A pool-floor robot sucks dirt through two long slots in its belly. In each slot a scraper stirs up what sticks to the floor. Heights are from the pool floor, lengths from the slot's middle.

- Slot: at least 101.2 mm long, open below; its roof lies from 30 to 32.5 mm up.
- Fixing: two holes through the roof, each from 44.1 to 49.5 mm out and 2.9 mm wide, in line with the slot. Fitted by hand from below, without screws.
- Reach: to within 5 mm of the floor without touching it when level.
- Flow: leave at least 10 mm free under the roof's middle, so water can cross.
- It must give way to drain edges and pebbles, and spring back.
- Chlorinated water and sun.
- 60,000 a year.

Yielding to a drain edge and snapping into plain holes both call for an elastic material. TPU moulds like a plastic, so one piece does both jobs. It must be an ether-based grade, as ester-based TPU breaks down in water, and be filled with carbon black against the sun.

The lip is 101 mm long and ends 3 mm above the floor. It tapers from 1.8 mm at its root to 1 mm at the tip, so it bends over its height and not just at the root. A drain edge along the whole lip bends the two legs first: its push acts 27 mm below the roof but only 9 mm below the lip's root, and stresses the legs about 26 times as much. Above it a bar 2.6 mm thick and 7 mm high keeps it straight. The bar ends 11 mm below the roof, and water passes over it.

At each end a leg rises through the roof. Leg and hook together measure 5.2 mm, so they pass the 5.4 mm hole with the leg bent inward. The hook then springs out over the roof by 2.2 mm, and a heel below stops the leg from rising further. The roof sits between them with 0.1 mm on each side.

The piece is flat and symmetrical, so the mould parts in its middle plane without slides.

CAD program (build123d, mm):

```python
"""Scraper."""

from build123d import *

ROOF_Z = 30
ROOF_TOP_Z = 32.5
SCRAPER_L = 101
SCRAPER_T = 2.6
SCRAPER_Z = 3
SCRAPER_LEG_X0, SCRAPER_LEG_X1, SCRAPER_HOOK, SCRAPER_PLAY = 46.5, 49.3, 2.2, 0.2


def frustum(low, high, mode=Mode.ADD):
    """A drafted block between two rectangles (x0, x1, y0, y1, z)."""
    (x0, x1, y0, y1, z0), (u0, u1, v0, v1, z1) = sorted((low, high), key=lambda end: end[-1])
    with Locations(Pos(x0, y1, z0) * Rot(90, 0, 0)):
        Wedge(x1 - x0, z1 - z0, y1 - y0, u0 - x0, y1 - v1, u1 - x0, y1 - v0, align=None, mode=mode)


half, bar_z, top = SCRAPER_L / 2, SCRAPER_Z + 9, ROOF_TOP_Z + 5
tip, heel = SCRAPER_LEG_X1 + SCRAPER_PLAY + SCRAPER_HOOK, SCRAPER_LEG_X0 - SCRAPER_HOOK - 1.6
with BuildPart() as part:
    with BuildSketch(Plane.XZ):
        Polygon((0, bar_z), (half, bar_z), (half, bar_z + 8), (SCRAPER_LEG_X1, bar_z + 9), (SCRAPER_LEG_X1, ROOF_TOP_Z + 0.1), (tip, ROOF_TOP_Z + 0.1), (tip, ROOF_TOP_Z + 2),
                (SCRAPER_LEG_X1 - 0.3, top), (SCRAPER_LEG_X0, top), (SCRAPER_LEG_X0, ROOF_Z - 0.1), (heel, ROOF_Z - 0.1), (heel, ROOF_Z - 1.5), (SCRAPER_LEG_X0 - 0.5, ROOF_Z - 4),
                (SCRAPER_LEG_X0 - 0.5, bar_z + 7), (0, bar_z + 7), align=None)
        mirror(about=Plane.YZ)
    extrude(amount=SCRAPER_T / 2, both=True)
    frustum((-half, half, -0.5, 0.5, SCRAPER_Z), (-half, half, -0.9, 0.9, bar_z))

result = part.part
```
